The tailplane of a twin-boom drone turns as a whole, driven by a shaft at each end. This part sits in the end of its tubular spar and receives the shaft.

- Datum: the tailplane's end face, on the turning axis.
- Spar: aluminium tube, 40 mm outside with a 2 mm wall. It ends 3 mm inside the datum.
- Shaft: ends in a 16.95 mm square that reaches about 40 mm in. Its corners are turned off at 23 mm diameter.
- An M6 screw crosses spar, part and shaft 20 mm from the datum. It locks the shaft, so that the tailplane ties the two booms together.
- Torque per end: 50 N m rated, 110 N m peak, reversing. Half the tailplane's lift, 0.86 kN, passes through as well.
- The shaft must come out for service; the joint to the spar may be permanent.
- Four a year. Salt air and rain.

The peak torque of 110 N m has to pass from a square into a thin round tube. A long bonded plug spreads it: at the 35.9 mm diameter the glue takes 6.1 kN over about 4,700 mm², or 1.3 MPa.

The plug is turned from 7075-T6 and is 45 mm long. A collar, 40 mm across and 3 mm thick, stops against the tube's end and brings the part flush with the tailplane's end. The plug is 0.1 mm smaller than the tube's bore, for the glue.

A 17 mm square is broached right through, which needs no relief at a blind end. It leaves 5.9 mm of wall at its corners. The shaft's turned corners leave it flats 15.5 mm wide. Over about 36 mm of full engagement, the peak torque presses them with about 38 MPa at their edges.

A 6.6 mm cross hole, 20 mm from the end face, lets the locking screw pass. A 1 mm chamfer leads the plug into the tube.

The part in FreeCAD (millimetres):

```python
"""Tailplane socket."""

import FreeCAD as App
import Part
from FreeCAD import Vector

TAIL_SQUARE = 17
TAIL_SOCKET = 45
TAIL_LOCK = 20
TAIL_SPAR = (40, 2)
FIT = 0.05


def clear(thread, wide=False):
    """The clearance hole for a screw; wide where bonded pieces lie between one hole and the next."""
    return {8: 9, 12: 13}[thread] if wide else {3: 3.4, 4: 4.5, 5: 5.5, 6: 6.6, 8: 8.2, 12: 12.2}[thread]


d = TAIL_SPAR[0] - 2 * TAIL_SPAR[1] - 2 * FIT

flange = Part.makeCylinder(TAIL_SPAR[0] / 2, 3)
plug = Part.makeCylinder(d / 2, TAIL_SOCKET - 4, Vector(0, 0, 3))
tip = Part.makeCone(d / 2, d / 2 - 1, 1, Vector(0, 0, TAIL_SOCKET - 1))
socket = flange.multiFuse([plug, tip]).removeSplitter()

square = Part.makeBox(TAIL_SQUARE, TAIL_SQUARE, 3 * TAIL_SOCKET,
                      Vector(-TAIL_SQUARE / 2, -TAIL_SQUARE / 2, -1.5 * TAIL_SOCKET))
socket = socket.cut(square)

lock = Part.makeCylinder(clear(6) / 2, 2 * TAIL_SPAR[0], Vector(0, -TAIL_SPAR[0], TAIL_LOCK), Vector(0, 1, 0))
socket = socket.cut(lock)

result = socket
Part.show(result)
```
